- Housing of a push rod that gives way when someone pushes an animatronic tail. The rod is rigid to 384 N, then springs 28 mm either way and reaches 852 N.
- Inside lie a die spring, 24.4 outside and 104 long as fitted, and a washer 24 x 2 at each end. The washers bear on the chamber's two end faces, and also on nuts on an 8 mm rod through the middle.
- At one end a nut 15 mm over its corners, and a rod end 16.2 over its hexagon, must enter freely while the washer is held back.
- The other end is shut by a plug, threaded M27 x 2, whose face lies 12 mm inside the mouth.
- The rod lies level, and rain may get in.
- 30 a year.

Spring and washers add up to a chamber of 104 + 4 = 108 mm. One end can be solid with the barrel, so I bore it from the other and leave a lip 2.5 mm thick. Its hole of 19 mm holds the 24 mm washer by 2.5 mm all round, and leaves the 16.2 mm hexagon 2.8 mm of play. It needs more than 1.4 mm, since the washer has 1 mm in the bore and the rod 0.4 mm in the washer. A hole of 17.5 mm would leave only 1.3 mm: off centre, a corner could catch on the lip, and the rod would no longer give way when it is pushed together. At 852 N the lip's root shears at about 4 MPa.

The bore is 25 mm, which guides the spring with 0.6 mm of play. It is also close to the tapping size for M27 x 2, so one drill serves chamber and thread. Its point would leave a cone at the lip, so I stop it 3 mm short there and bore the face flat. The thread runs 16 mm deep, 4 beyond the plug's face, to give the tap its run-out.

The outside is 32 mm, which leaves 2.5 mm of wall over the thread. I turn it from C45 bar, 122.5 mm long, and blacken it, since paint would clog the bore.

Without a drain, water would stand in the barrel up to the lip's hole, 3 mm deep, and rust the spring. So I drill a 5 mm hole through the wall, half way along the chamber, where neither washer reaches it, and deburr it inside, where the spring slides past. That hole is turned to the underside when the rod is fitted.

The model, in CadQuery:

```python
"""Link barrel. The inside of its lip is z = 0."""

import cadquery as cq

CHAMFER = 0.8

PIN_D = 8  # bore of the ball, bolt, and thread of the rod
DIE_SPRING = (24.4, 13.4, 104)
BARREL_D, BARREL_BORE, BARREL_LIP = 32, 25, (19, 2.5)  # the lip's hole passes the nut and the rod end's shank, even off centre
BARREL_THREAD = (27, 2, 12)
BARREL_TAP_DEPTH = 16
BARREL_DRAIN = 5
LARGE_WASHER = {6: (6.4, 18, 1.6), 8: (8.4, 24, 2), 10: (10.5, 30, 2.5)}  # ISO 7093
CHAMBER = DIE_SPRING[2] + 2 * LARGE_WASHER[PIN_D][2]

(hole, lip), (thread_d, _, thread_length) = BARREL_LIP, BARREL_THREAD
barrel = (
    cq.Workplane("XY", origin=(0, 0, -lip))
    .circle(BARREL_D / 2)
    .extrude(lip + CHAMBER + thread_length)
    .faces("<Z")
    .edges()
    .chamfer(CHAMFER)
    .faces(">Z")
    .workplane()
    .hole(hole)
    .faces(">Z")
    .workplane()
    .hole(BARREL_BORE, CHAMBER + thread_length)
    .faces(">Z")
    .workplane()
    .hole(thread_d, BARREL_TAP_DEPTH)  # tapped M27 x 2
)
drain = cq.Workplane("YZ", origin=(0, 0, CHAMBER / 2)).circle(BARREL_DRAIN / 2).extrude(-BARREL_D)
barrel = barrel.cut(drain)  # through the underside, which is -x

result = barrel
```
